Motor wires leave a hollow steel axle through two milled windows, and their insulation must not rub on the edges. This part lines one window.
- Window: round-ended, 6.4 mm wide and 8.6 mm long along the axle, cut through a 20 mm collar into a 6.8 mm bore.
- A stator hub, wider than the collar, begins 0.8 mm from one end of the window.
- Passes either three power cores, each about 2 mm thick, or nine fine signal cores.
- The winding close by may reach 130 °C.
- Goes in by hand from outside and is glued; nothing moves afterwards.
- 40,000 a year.

Heat rules out ordinary rubber, so I mould it in silicone, which also squeezes into the window by hand. The body is 0.05 mm smaller than the window each way, for the glue, and lines the window from the collar's outside down to the bore. The bore is round, so the window runs deeper at its sides than at its ends: a body that ended flat at the top of the bore, 6.6 mm down, would leave up to 2.25 mm of wall bare there, and the steel edges could rub the cores. So the body is 8.8 mm deep at its sides, and its inner end is hollowed along the axle to the bore's 6.8 mm circle. It takes no room from the cores in the bore, and the hollow draws straight out of the mould.

A wall of about 0.7 mm leaves an opening of 7.2 x 5 mm, and three 2 mm cores pass side by side. The flange is 0.7 mm thick and reaches 0.6 mm past the window. That stops the part from being pushed through and still clears the hub by 0.2 mm. The flange is flat, so on the round collar it touches at the window's two ends and the glue fills the sides. With a flat flange the mould can part at its face, and the opening is a plain straight core.

The part in CadQuery (millimetres):

```python
"""Grommet. Lines a window of the shaft, from the bore to the collar's outside."""

import cadquery as cq

GLUE_LINE = 0.05
COLLAR_D = 20
CABLE_BORE = 6.8
WINDOW_W = 6.4
WINDOW_L = 8.6
GROMMET_WALL, GROMMET_FLANGE = 0.7, 0.6

# the shaft's bore, along Y: the body ends flush with it all round
bore = (
    cq.Workplane("XZ", origin=(0, 0, -COLLAR_D / 2))
    .circle(CABLE_BORE / 2)
    .extrude(COLLAR_D / 2, both=True)
)
flange = (
    cq.Workplane("XY")
    .slot2D(WINDOW_L + 2 * GROMMET_FLANGE, WINDOW_W + 2 * GROMMET_FLANGE, 90)
    .extrude(GROMMET_WALL)
)
opening = (
    cq.Workplane("XY")
    .slot2D(WINDOW_L - 2 * GROMMET_WALL, WINDOW_W - 2 * GROMMET_WALL, 90)
    .extrude(COLLAR_D, both=True)
)

grommet = (
    cq.Workplane("XY")
    .slot2D(WINDOW_L - GLUE_LINE, WINDOW_W - GLUE_LINE, 90)
    .extrude(-COLLAR_D / 2)
    .cut(bore)
    .union(flange)
    .cut(opening)
)

result = grommet
```
